This part holds a sprung bolt under the sheet steel cover of a switch box, so that a hook on the switch's crank can pass over the bolt at ON and keep the cover shut. The bolt is a bought index plunger: an M10x1 thread 17 mm long from its shoulder, a 5 mm pin that projects 5 beyond the thread and draws back as far, and a thin nut 16 across flats. Its axis lies 18.9 below the cover's underside and square to the box's end wall; measured inward from that wall's outer face, the crank sweeps the space from 5.7 to 8.7, and the pin's tip must reach 5.7. Someone may pull the locked cover with 150 N; use is indoors, at 2,000 a year.

The pin's tip fixes the plunger's shoulder at 5.7 + 5 + 17 = 27.7 mm from the wall's outer face, so an upright leg stands there and a foot carries it under the cover. One bend in 2.5 mm S235 makes both. The blank is laser-cut, and the angle is welded to the cover before powder coating.

The foot points toward the crank and ends level with the plunger's thread, 10.7 mm from the wall's outer face. That is 2 mm short of the crank's sweep.

A pull on the cover loads the pin at the hook, 19.3 mm from the middle of the leg. With the leg 40 mm wide, bending above the hole is 150 x 19.3 / (40 x 2.5² / 6) = 69 MPa.

The hole is 10.3 mm for the M10 thread. The leg runs 5 mm below its edge, so the whole nut has a seat, and its lower corners are rounded to 3 mm.

The part in OpenSCAD (millimetres):

```openscad
// Cover catch. Carries the sprung bolt
// The origin is on the hole's axis, in the leg's face that meets the plunger's shoulder,
// 27.7 inward from the end wall's outer face; y points up to the cover, z toward that wall.

$fn = 96;

SHEET = 1.5;
STRAP = 2.5;
BOX_H = 138;
WALL_H = BOX_H - SHEET;
ANGLE_W = 40;
AXIS_Z = 51;
RUNNING = 0.3;
PLUNGER_D = 10;
PLUNGER_THREAD = 17;
CATCH_R = 70;
CATCH_ANGLE = 18;
CATCH_AT = [-CATCH_R * sin(CATCH_ANGLE), CATCH_R * cos(CATCH_ANGLE) + AXIS_Z];

hole = PLUNGER_D + RUNNING;
height = CATCH_AT.y;
foot = PLUNGER_THREAD;

top = WALL_H - height - STRAP / 2;
end = -hole / 2 - 2 * STRAP;
corner_r = 3;
eps = 0.01;

function arc(centre, r, from, to, steps = 24) =
    [for (i = [0 : steps])
        let (a = from + (to - from) * i / steps)
        centre + r * [cos(a), sin(a)]];

// Section of the bent strap; the inside radius is one thickness.
module section() {
    bend = [top - 1.5 * STRAP, 2 * STRAP];
    polygon(concat(
        [[end, 0]],
        arc(bend, 2 * STRAP, -90, 0),
        [[top + STRAP / 2, foot], [top - STRAP / 2, foot]],
        arc(bend, STRAP, 0, -90),
        [[end, STRAP]]
    ));
}

// Waste outside the rounded corner at the free end of the strap.
module corner_cut() {
    translate([ANGLE_W / 2 - corner_r, end + corner_r, -eps])
        linear_extrude(STRAP + 2 * eps)
            difference() {
                translate([0, -corner_r - eps])
                    square(corner_r + eps);
                circle(corner_r);
            }
}

module angle() {
    difference() {
        rotate([90, 0, 90])
            linear_extrude(ANGLE_W, center = true)
                section();
        corner_cut();
        mirror([1, 0, 0])
            corner_cut();
        translate([0, 0, -eps])
            cylinder(h = STRAP + 2 * eps, d = hole);
    }
}

angle();
```
